Four small gear trains in a cleaning robot share one first reduction gear, 240,000 a year. It turns on a fixed 2 mm steel pin. Heights are from the case's floor: a 4 mm boss round the pin rises to 0.4, and the lid lies at 9.8. A nylon motor pinion, 12 teeth of module 0.5 with profile shift +0.3, runs 13.5 mm away from height 0.3 to 4.8, and this gear must reduce its speed 3.5 times. It then drives nylon gears of module 0.6 with shift -0.3, from 5.1 to 9.1 high: 48 teeth at 18 mm, or 32 teeth at 13.2 mm. The hardest train turns it at 2,900 rpm and loads it with 0.11 N m in a jam, 0.026 N m in normal use. The case is greased.

The centre distances leave 42 teeth for the wheel and 12 for the pinion on top. I mould both as one piece in acetal, which runs well against nylon and on a greased steel pin.

The pinion decides the strength. In a jam its teeth carry 0.11 N m / 3.6 mm = 30.6 N. Over 4 mm of face, with a form factor of about 0.3, that is 30.6 / (4 x 0.6 x 0.3) = 42.5 MPa, below acetal's yield of about 65. Normal running gives about 10 MPa. A profile shift of +0.3 thickens its roots, and the wheel takes -0.3 to suit the motor pinion.

The wheel is 4 mm wide on a 2 mm web, which spares it a thick disc. Its rim is 1.6 mm thick under the teeth, but the hub is 3.5 mm thick round the bore and cools last. The gate must feed the hub until it sets, or voids form there and the bore goes out of round. The bore is 2.2 mm and runs the full 9 mm, which keeps the gear square on its pin. It has 0.2 mm of play at each end. The gate sits on the hub outside the case's boss, where its mark can't rub.

CAD program (build123d, mm):

```python
"""First gear. Its z = 0 lies 2.2 below the case's floor."""

from math import acos, cos, degrees, pi, radians, sin, tan
from build123d import *

DRAFT = 0.6
PLAY = 0.2
ADD = Mode.ADD
CUT = Mode.SUBTRACT


def polar(r, angle, centre=(0, 0)):
    return centre[0] + r * cos(radians(angle)), centre[1] + r * sin(radians(angle))


PLANE_A = (2.8, 6.8)
HUB_Z = (2.4, 11.8)
PIN_D = 2
PINION, SHIFT, MODULES = 12, 0.3, (0.5, 0.6, 0.8)
FIRST_TEETH = 42


def discs(centres, d):
    with BuildSketch() as s:
        with Locations(*[tuple(c) for c in centres]):
            Circle(d / 2)
    return s.sketch


def disc(d, centre=(0, 0)):
    return discs([centre], d)


def prism(sketches, start, end, draft=DRAFT, along="z"):
    """Sketches drawn out from start to end, shrinking by the draft. Along x they lie in (y, z), along y in (x, z)."""
    plane, way = {"z": (Plane.XY, 1), "x": (Plane.YZ, 1), "y": (Plane.XZ, -1)}[along]
    length, solids = way * (end - start), []
    for sketch in sketches if isinstance(sketches, list) else [sketches]:
        for face in sketch.faces():
            solid = Solid.extrude(face, (0, 0, length))
            if draft:
                sides = [f for f in solid.faces() if abs(f.normal_at().Z) < 0.01]
                solid = solid.draft(sides, Plane((0, 0, 0), z_dir=(0, 0, length)), draft)
            solids.append(plane.offset(way * start) * solid)
    return solids


def pad(sketches, start, end, draft=DRAFT, along="z", mode=ADD):
    add(prism(sketches, start, end, draft, along), mode=mode)


def pocket(sketches, mouth, bottom, draft=DRAFT, along="z"):
    pad(sketches, mouth, bottom, draft, along, CUT)


def holes(centres, d, start, end, along="z"):
    pocket(discs(centres, d), start, end, 0, along)


def gear(teeth, module, shift):
    """Involute teeth of 20 degrees, one on +x, thinned for backlash."""
    pitch, pressure = module * teeth / 2, radians(20)
    base, tip, root = pitch * cos(pressure), pitch + module * (1 + shift), pitch - module * (1.25 - shift)

    def half(r):
        angle = acos(base / max(r, base))
        return degrees((pi / 2 + 2 * shift * tan(pressure) - 0.08) / teeth + tan(pressure) - pressure - tan(angle) + angle)

    low = max(root, base)
    flank = [low, (low + tip) / 2, tip]
    edges = []
    for k in range(teeth):
        middle, following = 360 * k / teeth, 360 * (k + 1) / teeth
        for side in (-1, 1):
            edges.append(Edge.make_three_point_arc(*[polar(r, middle + side * half(r)) for r in flank]))
            if low > root:
                edges.append(Edge.make_line(polar(root, middle + side * half(low)), polar(low, middle + side * half(low))))
        edges.append(Edge.make_line(polar(tip, middle - half(tip)), polar(tip, middle + half(tip))))
        edges.append(Edge.make_line(polar(root, middle + half(low)), polar(root, following - half(low))))
    return Face(Wire(edges))


def gear_disc(teeth, module, shift, plane, hub_r):
    """A toothed rim on a web of even thickness."""
    low, high = plane
    pad(gear(teeth, module, shift), low, high, 0)
    web = disc(module * (teeth - 2.5 + 2 * shift) - 3.2) - disc(2 * hub_r)
    add(prism(web, low, low + 1, 3) + prism(web, high, high - 1, 3), mode=CUT)


with BuildPart() as p:
    gear_disc(FIRST_TEETH, MODULES[0], -SHIFT, PLANE_A, 4.6)
    pad(gear(PINION, MODULES[1], SHIFT), PLANE_A[1], HUB_Z[1], 0)
    holes([(0, 0)], PIN_D + PLAY, *HUB_Z)

result = p.part
```
